A printer's tower rolls along a 3 m track that parts in the middle; this is the left half of one rail, 1,500 mm long. Take the datum 12 mm behind the front face, at mid-height.

- Rollers run on hardened 6 mm rods, 14 mm behind the datum and 25.5 mm above and below it.
- A 12 x 12 mm rack lies against the back, 24 mm behind the datum, with its underside 10 mm up. It takes M4 screws 28.2 mm behind the datum, at 47.5 mm from the splice and every 350 mm after that, and a 4 mm pin at 20 mm.
- Uprights at both ends meet the front face. A 6 mm pin in each, 13.9 mm below the datum and 4 mm proud, carries the rail. M6 screws in the front face, 15 mm above and below the datum, hold it to them.
- An end stop covers the outer end. Its two M6 screws sit 16.5 mm behind the datum, 15 mm above and below it.
- The right half must line up at the splice every time.

One rail may have to carry the whole tower, 290 N, between uprights 1,470 mm apart, with less than 2 mm of sag. We need 400 a year.

Everything the rail carries runs along its full length, so an extruded 6063 section can hold it all, and 600 m a year suits a die. The body is 36 x 54 mm and hollow. Under 290 N at mid-span it sags about 1 mm (estimate).

Two 8 mm slots in the front take M6 nuts anywhere, and the lower one hangs on the uprights' pins. A 7 mm thick ledge at the back carries the rack and its threads.

The rods' seats are extruded open. Once a rod lies in its seat, the lips are rolled down until the mouth is about 5.2 mm wide, too narrow for a 6 mm rod. The rod still stands 1.5 mm proud for the rollers.

At the splice, two holes are reamed to 5.98 mm, so 6 mm dowels stay in this half when the track comes apart. The section's core holes give the dowel holes and the M6 threads at the outer end their start, and a jig plate shared with the right half guides the reamer.

The model, in CadQuery:

```python
"""Left rail."""

import cadquery as cq

SLOT_PITCH = 30
SLOT_MOUTH, SLOT_LIP, SLOT_W, SLOT_WALL, SLOT_FLOOR, SLOT_DEPTH = 8.2, 2.2, 16.5, 5.25, 9, 9
CORE_D, CORE_THREAD = 5, 15  # tapped M6 where a screw goes in
TRACK = 3000
RAIL_FRONT, RAIL_BACK = -12, 24
RAIL_L, RAIL_H = TRACK / 2, 54
RAIL_CORE_Y, DOWEL_D, DOWEL_L = 16.5, 6, 30
DOWEL_TIGHT = DOWEL_D - 0.02  # the dowels stay in the left rail when the track is taken apart
ROD_D = 6
ROD_Y = 14
ROD_Z = 25.5
LEDGE_W, LEDGE_T = 9, 7
RACK_Z = 10
RACK_SCREW_Y = 4.2
TOOTH_PITCH = 5
RACK_L = RAIL_L - TOOTH_PITCH  # pinned at the splice, and free to grow at its other end
RACK_SCREW_X = [RACK_L / 2 + 350 * k for k in range(-2, 3)]
RACK_PIN_X = 20
RACK_PIN_SEAT = 3.98

SLOT_Z = [-SLOT_PITCH / 2, SLOT_PITCH / 2]
CORES = [(RAIL_CORE_Y, z) for z in SLOT_Z]


def t_slot(mouth=SLOT_MOUTH, lip=SLOT_LIP, width=SLOT_W, wall=SLOT_WALL, floor=SLOT_FLOOR, depth=SLOT_DEPTH):
    """A slot with its mouth at the origin, going in toward -y."""
    half = [(mouth / 2, 0), (mouth / 2, -lip), (width / 2, -lip), (width / 2, -wall), (floor / 2, -depth)]
    return half + [(-x, y) for x, y in reversed(half)]


# Across the rail: x toward the back, y up
section = cq.Workplane("YZ")

rail = (
    cq.Workplane("YZ")
    .center((RAIL_FRONT + RAIL_BACK) / 2, 0)
    .rect(RAIL_BACK - RAIL_FRONT, RAIL_H)
    .extrude(-RAIL_L)
    .edges("|X")
    .fillet(1.5)
)
ledge = (
    cq.Workplane("YZ")
    .center(RAIL_BACK, RACK_Z - LEDGE_T)
    .rect(LEDGE_W, LEDGE_T, centered=False)
    .extrude(-RAIL_L)
)
rail = rail.union(ledge)

for z in SLOT_Z:
    mouth = cq.Plane(origin=(0, RAIL_FRONT, z), xDir=(0, 0, 1), normal=(1, 0, 0))
    rail = rail.cut(cq.Workplane(mouth).polyline(t_slot()).close().extrude(-RAIL_L))

half = [(-9.5, 4), (-5.5, 4), (-0.5, 9), (-0.5, 24.5), (8.5, 24.5), (8.5, 21), (11, 18.5), (11, 9), (21, 9)]  # the hollow
hollow = section.polyline(half + [(x, -y) for x, y in reversed(half)]).close().extrude(-RAIL_L)
rods = section.pushPoints([(ROD_Y, -ROD_Z), (ROD_Y, ROD_Z)]).circle(ROD_D / 2).extrude(-RAIL_L)
cores = section.pushPoints(CORES).circle(CORE_D / 2).extrude(-RAIL_L)
rail = rail.cut(hollow).cut(rods).cut(cores)

result = (
    rail
    .copyWorkplane(cq.Workplane("YZ"))
    .pushPoints(CORES)
    .cskHole(DOWEL_TIGHT, 2 * 3.6, 90, depth=DOWEL_L / 2 + 2)
    .copyWorkplane(cq.Workplane("YZ", origin=(-RAIL_L, 0, 0)))
    .pushPoints(CORES)
    .circle(3)
    .cutBlind(CORE_THREAD)
    .copyWorkplane(cq.Workplane("XY", origin=(0, RAIL_BACK + RACK_SCREW_Y, RACK_Z)))
    .pushPoints([(-x, 0) for x in RACK_SCREW_X])
    .hole(4, LEDGE_T)
    .copyWorkplane(cq.Workplane("XY", origin=(-RACK_PIN_X, RAIL_BACK + RACK_SCREW_Y, RACK_Z)))
    .hole(RACK_PIN_SEAT, LEDGE_T)
)
```
